Spilled liquid runs off the deck of a stainless cabinet and down its front wall, straight over the controls. I want something on the wall that throws it clear.

Datum: the wall's face, with z = 0 at the deck's top and x = 0 at the wall's middle. The deck's front edge is rounded to a 3 mm outside radius. The controls to protect lie between x −85 and x 110. The highest is a controller front whose top is at z −27, and the furthest out is its knob, 22 mm from the wall. An emergency stop with its own seal has its head's right edge at x −105, and the palm needs free access there. A turning 500 mm disc passes above, its rim 50 mm out from the wall at the middle.

Hands and cloths will brush against the part every day. The wall is 1.5 mm stainless 304. 300 machines a year, one each.

The hood must reach past the knob at 22 mm, so I let it stand out 28 mm. At the middle that is well inside the disc's rim. At the hood's right end the rim curves back to 19 mm from the wall, and what drips from it there lands on the hood. It slopes down at 20°, so liquid runs to the front edge and drops off there.

It is one strip of stainless 304, 1.5 mm like the wall, laser-cut and folded once. A 10 mm flange lies flat on the wall. Its top edge is 4 mm under the deck, just below the rounded edge, where an unbroken weld can stop water from creeping behind.

With that flange and slope, the front edge hangs to about z −24, still 3 mm above the controller's top. The length is 215 mm, from x −95 to x 120. That is 10 mm past the controls at each end and 10 mm short of the stop's head. The two free front corners have a 6 mm radius for the hands and cloths. Laser-cut edges left square can cut a hand or catch a cloth, so I have all free edges deburred and rounded to about 0.3 mm before the hood is welded on. The model carries this as a note, not as a shape.

The model, in FreeCAD:

```python
"""Drip hood. It throws what runs off the deck clear of the controls. The wall lies on y = 0, the flange's top edge on z = 0, 4 mm under the deck's top, and the hood's middle on x = 0, 12.5 mm to the right of the wall's middle."""

import math
import FreeCAD as App
import Part
from FreeCAD import Vector

CABINET_T = 1.5
HOOD_FLANGE = 10
HOOD_REACH = 28
HOOD_SLOPE = 20
HOOD_SIDE, HOOD_R = 10, 6  # it reaches so far past the outer controls; its corners
START_X = -70
CONTROLLER_X = 80
CONTROLLER_W = 60
START_LEGEND_W = 30
HOOD_LEFT, HOOD_RIGHT = START_X - START_LEGEND_W / 2 - HOOD_SIDE, CONTROLLER_X + CONTROLLER_W / 2 + HOOD_SIDE
HOOD_L = HOOD_RIGHT - HOOD_LEFT
HOOD_ROOF = HOOD_REACH / math.cos(math.radians(HOOD_SLOPE))


def polar(radius, angle):
    return radius * math.cos(math.radians(angle)), radius * math.sin(math.radians(angle))


def section_point(y, z):
    return Vector(-HOOD_L / 2, y, z)


def bend_point(radius, angle):
    y, z = polar(radius, angle)
    return section_point(bend_y + y, bend_z + z)


(out, down), (ahead, up) = polar(HOOD_ROOF, 180 + HOOD_SLOPE), polar(CABINET_T, 90 + HOOD_SLOPE)
tip = (out, down - HOOD_FLANGE)

# heel and throat are bent about one centre
bend_y = -2 * CABINET_T
bend_z = 2 * CABINET_T * math.tan(math.radians(45 - HOOD_SLOPE / 2)) - HOOD_FLANGE
bend_end = HOOD_SLOPE - 90
heel = [bend_point(2 * CABINET_T, a) for a in (0, bend_end / 2, bend_end)]
throat = [bend_point(CABINET_T, a) for a in (0, bend_end / 2, bend_end)]

top_back, top_front = section_point(0, 0), section_point(-CABINET_T, 0)
tip_top, tip_bottom = section_point(tip[0] + ahead, tip[1] + up), section_point(*tip)
section = Part.Wire([
    Part.makeLine(top_back, top_front),
    Part.makeLine(top_front, throat[0]),
    Part.Arc(*throat).toShape(),
    Part.makeLine(throat[2], tip_top),
    Part.makeLine(tip_top, tip_bottom),
    Part.makeLine(tip_bottom, heel[2]),
    Part.Arc(heel[2], heel[1], heel[0]).toShape(),
    Part.makeLine(heel[0], top_back),
])
hood = Part.Face(section).extrude(Vector(HOOD_L, 0, 0))

# the short edges at the two ends of the tip
corners = [e for e in hood.Edges if abs(e.Length - CABINET_T) < 0.001 and e.CenterOfMass.y < out]
hood = hood.makeFillet(HOOD_R, corners)
# not drawn: all free edges are deburred and rounded to about 0.3 mm before the hood is welded on

result = hood
Part.show(result)
```
